A walk-on steel hatch, about 100 kg, lies over a wheel bay. A foam seal runs round its edge, 6 mm thick when free, and it should be squeezed to 4 mm and no further, however hard the screws are pulled or people tread. We need the support that sees to this.

It goes between the hatch's underside and a frame tube that runs along the hatch. The tube's flat top is 76 mm wide, and the seal lies on the frame at the same level. Measured from the middle of its length, M8 hatch screws pass at ±600 mm into the tube, and the seal begins at ±750 mm. Allow for two people, 2 kN, on the hatch. The place gets damp. 96 pieces a year.

This is a spacer whose thickness is its function: 4 mm, which is what the seal should be squeezed to. I cut it from 4 mm S235 sheet by laser, so the sheet gives the dimension and nothing has to be machined.

The strip is 60 mm wide and stays on the tube's 76 mm flat. At 1400 mm long it supports the hatch along nearly its whole length and ends 50 mm before the seal. Spread over that area, 2 kN is no load at all.

The screws pass through it, so their clamping force goes straight from hatch to tube and doesn't bend the hatch. Its two holes are 11 mm for M8 screws, which leaves 1.5 mm all round for errors in welding the strip to the hatch. It is welded under the hatch, so it can't be lost when the hatch is off. Bare S235 would rust in the damp, so the strip is painted together with the hatch after welding.

The part in FreeCAD (millimetres):

```python
"""Hatch bearer. Rests on the frame tube: it carries the hatch, and the screws clamp through it."""

import FreeCAD as App
import Part
from FreeCAD import Vector

FOAM_GAP = 4
HATCH_SCREW_Y = 600
CLEAR = {3: 3.4, 4: 4.5, 5: 5.5, 6: 6.6, 8: 9, 10: 11, 12: 13.5, 16: 17.5, 20: 22, 24: 26}


def holes(piece, points, d):
    """Round holes through the piece in hand."""
    for x, y in points:
        piece = piece.cut(Part.makeCylinder(d / 2, FOAM_GAP + 2, Vector(x, y, -FOAM_GAP - 1)))
    return piece


length = 2 * HATCH_SCREW_Y + 200
piece = Part.makeBox(60, length, FOAM_GAP, Vector(-30, -length / 2, -FOAM_GAP))
piece = holes(piece, [(0, -HATCH_SCREW_Y), (0, HATCH_SCREW_Y)], CLEAR[10])

result = piece
Part.show(result)
```
